A pump robot takes its oil from a truck through three quick couplings at the rear of one fender. Design what holds them.

- Fixing: two M8 threads under the flat fender, 250 mm apart across the robot.
- Couplings: two with M42 × 2 bulkhead threads and 55 mm nuts, one with M24 × 1.5 and a 32 mm nut. All face the rear. The wall they clamp may be up to 12 mm thick.
- Ahead of the pressure coupling sits a valve 70 mm wide, reaching 35 mm below the coupling's axis. The return line has a tee 54 mm wide ahead and a socket 64 mm across behind. The truck's pressure hose ends in a socket of the same size.
- Hoses are held by a separate sling, but allow a 1 kN pull to the rear.
- Rain, mud and oil; couplings are changed by hand.
- 40 a year.

One bent angle does this: a foot on the fender and an upright wall for the couplings. It is 6 mm 304, laser-cut with all its holes and bent once on the brake, with a 9 mm inner radius.

The coupling axes lie 60 mm above the fender. The valve then clears the fender by 25 mm, and the M8 heads on the foot too. Hands set the spacing: with the truck's hose on the pressure coupling, two 64 mm sockets stand side by side, and gloved fingers need about 25 mm between them. A spacing of 75 mm would leave only 75 − 64 = 11 mm, so the return hole lies 90 mm from the pressure hole, which gives 26 mm. It also leaves 28 mm between valve and tee and about 26 mm between the return socket and the pressure nut's corners. The drain hole follows 75 mm further out, as its nut is smaller: about 25 mm is left between that nut's corners and the return socket.

The bracket is 290 mm wide, to take both fixing screws. A 1 kN pull bends the foot of the wall by 1,000 × 57 / (290 × 6² / 6) = 33 MPa. The holes are 0.5 mm over thread size: 42.5, 42.5 and 24.5 mm.

The wall's two upper corners stand beside the hands that change the couplings, and square laser-cut corners could gash them. They are rounded to a 10 mm radius, and all edges are deburred.

CAD program (FreeCAD, mm):

```python
"""Inlet bracket. From the robot's middle, x runs to the rear and y out to the far fender, which carries the bracket; z runs up from that fender's top."""

from math import sqrt
import FreeCAD as App
import Part
from FreeCAD import Vector

CLEAR = {3: 3.4, 4: 4.5, 5: 5.5, 6: 6.6, 8: 9, 10: 11, 12: 13.5, 16: 17.5, 20: 22}  # ISO 273 medium
STAY_X = (-690, -200, 650)
STAY_SCREWS = (450, 700)
INLET_PORTS, INLET_Z, INLET_X, INLET_T, INLET_D, DRAIN_D = (500, 590, 665), 60, 705, 6, 42, 24  # pressure, return and drain couplings on the far fender, with room for gloved fingers between the sockets


def folded(y, thickness, radius, x0, x1, height):
    """Section of bent sheet: a foot from x0 and a wall up to height, with its inner face at x1; radius is the inner one."""
    outer = radius + thickness
    xc, zc = x1 - radius, outer  # middle of the bend
    a, b = Vector(x0, y, 0), Vector(xc, y, 0)
    c, d = Vector(x1 + thickness, y, zc), Vector(x1 + thickness, y, height)
    e, f = Vector(x1, y, height), Vector(x1, y, zc)
    g, h = Vector(xc, y, thickness), Vector(x0, y, thickness)
    outer_mid = Vector(xc + outer / sqrt(2), y, zc - outer / sqrt(2))
    inner_mid = Vector(xc + radius / sqrt(2), y, zc - radius / sqrt(2))
    curves = [
        Part.LineSegment(a, b),
        Part.Arc(b, outer_mid, c),
        Part.LineSegment(c, d),
        Part.LineSegment(d, e),
        Part.LineSegment(e, f),
        Part.Arc(f, inner_mid, g),
        Part.LineSegment(g, h),
        Part.LineSegment(h, a),
    ]
    return Part.Face(Part.Wire([curve.toShape() for curve in curves]))


def make_inlet_bracket():
    y0, y1, t = STAY_SCREWS[0] - 20, STAY_SCREWS[1] + 20, INLET_T
    top = INLET_Z + 42
    part = folded(y0, t, 9, STAY_X[2] - 20, INLET_X, top).extrude(Vector(0, y1 - y0, 0))
    corners = [e for e in part.Edges if e.BoundBox.ZMin > top - 0.01 and e.BoundBox.YLength < 0.01]
    part = part.makeFillet(10, corners)  # the wall's upper corners, beside the hands; all edges are deburred
    holes = [Part.makeCylinder(CLEAR[8] / 2, t + 2, Vector(STAY_X[2], y, -1)) for y in STAY_SCREWS]
    for y, diameter in zip(INLET_PORTS, (INLET_D, INLET_D, DRAIN_D)):
        holes.append(Part.makeCylinder((diameter + 0.5) / 2, t + 2, Vector(INLET_X - 1, y, INLET_Z), Vector(1, 0, 0)))
    return part.cut(holes)


result = make_inlet_bracket()
Part.show(result)
```
